A power cable leaves the terminal of a fuel cell stack and must be held there, so that a push on it doesn't work on the bolted lug. When no cable is fitted, the same piece has to guard the terminal cover's open mouth.

Datum: middle of the clamp on the base's flat top, x across the cable.
- Two M5 threaded inserts at x = ±22 mm; the base is 56 mm wide.
- Cable 19 to 30 mm in diameter, in a cradle 1.5 mm deep.
- Cover's mouth: 32.5 mm wide, 30 mm high, 9 mm in front of the datum.
- Without a cable, no opening may pass a 12.5 mm ball.
- A 100 N push on the cable, 250 mm beyond the clamp and 369 mm from the lug, pulls the piece up with 310 N.
- 1,000 a year, for vehicles and ships.

One arch serves all cables: 15 mm in radius, so the thickest fits it fully and thinner ones touch at its crown. The crown is only 8 mm above the base. Any cable from 19 mm up therefore lifts the cleat, and its two screws always pull on the jacket.

Screwed down empty, the arch and cradle leave a gap of 9.5 mm. Above the arch a web 33 mm wide and 32 mm high stands as a shutter before the cover's mouth. The foot is 14 mm long, so it stays 2 mm clear of the cover.

The web is also the beam. With 310 N in the middle of a 44 mm span it bends with 3.4 N m, about 15 MPa at its thinnest.

Bosses 10 mm high guide the screws. Moulded in PA6-GF30 V0 with 3 mm walls, it draws straight from a two-part mould whose core forms the arch.

The part in CadQuery (millimetres):

```python
"""Cable cleat. Two screws draw its arch down on the cable's jacket. Its web stands as a shutter before the lid's mouth."""

import cadquery as cq

MOULD_WALL = 3
DRAFT = 1
CORE_CORNER_R = 1.2
BASE_W = 56
BASE_R = 5
BASE_SCREW_X = 22
BASE_HOLE = 5.5
BASE_BOSS_D = 11
CABLE_D = 30
CLEAT_L = 14
CLEAT_ARCH = 8
CLEAT_BOSS_H = 10
SHUTTER_W = 33
SHUTTER_H = 32


def cleat_arch(grow=0.0):
    """What lies under the cleat's arch."""
    return (
        cq.Workplane("XZ", origin=(0, 0, CLEAT_ARCH - CABLE_D / 2))
        .circle(CABLE_D / 2 + grow)
        .extrude(CLEAT_L, both=True)
    )


def rounded_block(width, length, radius):
    """A drafted block with round corners, as high as the shutter."""
    profile = cq.Sketch().rect(width, length).vertices().fillet(radius)
    return cq.Workplane("XY").placeSketch(profile).extrude(SHUTTER_H, taper=DRAFT)


def screw_cones(bottom_r, top_r):
    """A cone at each of the two screws."""
    cone = cq.Solid.makeCone(bottom_r, top_r, CLEAT_BOSS_H)
    return (
        cq.Workplane("XY")
        .pushPoints([(-BASE_SCREW_X, 0), (BASE_SCREW_X, 0)])
        .eachpoint(lambda loc: cone.moved(loc))
    )


outside, inside = cleat_arch(MOULD_WALL), cleat_arch()
web = (
    cq.Workplane("XY")
    .rect(2 * BASE_SCREW_X, MOULD_WALL + 0.5)
    .extrude(CLEAT_BOSS_H, taper=DRAFT)
)

cleat = (
    cq.Workplane("XY")
    .box(2 * BASE_W, 2 * CLEAT_L, MOULD_WALL, centered=(True, True, False))
    .union(outside)
    .intersect(rounded_block(BASE_W, CLEAT_L, BASE_R))
    .union(rounded_block(SHUTTER_W, MOULD_WALL + 0.5, CORE_CORNER_R))
    .union(web)
    .union(screw_cones(BASE_BOSS_D / 2, BASE_BOSS_D / 2 - 0.2))
    .cut(screw_cones(BASE_HOLE / 2 + 0.2, BASE_HOLE / 2))
    .cut(inside)
)

result = cleat
```
